Needed: the bearing tube at the top of a swinging arm. The arm carries half of one track of an amphibious craft and turns through 80° on a fixed 40 mm pin.

- The arm is a welded aluminium box. Its two cheeks are 9.5 mm thick, with outer faces at ±100 mm from the arm's middle, and are cut to suit the tube. Their rounded ends have a radius of 68 mm about the pin.
- A flanged composite bush is pressed in from each end: 48 mm outside, 40 mm long, with a flange 64 mm across and 4 mm thick. Both must line up after welding.
- The hull's faces are 227 mm apart. Flanges and two 3 mm thrust washers share that room with the tube.
- Radial load up to 69 kN, shared by the bushes.
- Sea water and sand; 48 a year.

Welding to the cheeks calls for aluminium, and 6061-T6 comes as thick tube that needs little turning. The outside is 68 mm. That gives the 64 mm bush flange a full seat on the end face and leaves a 10 mm wall round the bush.

The tube is 212 mm long, so it stands 6 mm proud of each cheek. The weld has a ledge to sit on, and the flange stays clear of the seam. With flanges and washers the stack is 226 mm, which leaves 1 mm in the hull.

The bore runs straight through at 47.94 mm, 0.06 mm under the bush. Both bush seats are finished in one pass after the arm is welded, because the heat pulls the tube out of line. The load presses on the seats with 69,000 / (2 × 40 × 48) = 18 MPa. The ends have 1 mm chamfers to lead the bushes in.

CAD program (OpenSCAD, mm):

```openscad
// Pivot tube.

$fn = 96;

TUBE_D = 68;
TUBE_L = 212;
BUSH_PRESS = 0.06;
BUSH = [48, 40, 64, 4];  // bush: outside, length, flange and its thickness

// A ring with broken edges, from its diameters.
module bored(inside, outside, z0, z1, chamfer = 0.5) {
    a = inside / 2;
    b = outside / 2;
    c = chamfer;
    rotate_extrude()
        polygon([
            [a, z0 + c], [a + c, z0], [b - c, z0], [b, z0 + c],
            [b, z1 - c], [b - c, z1], [a + c, z1], [a, z1 - c]
        ]);
}

bored(BUSH[0] - BUSH_PRESS, TUBE_D, -TUBE_L / 2, TUBE_L / 2, 1);
```
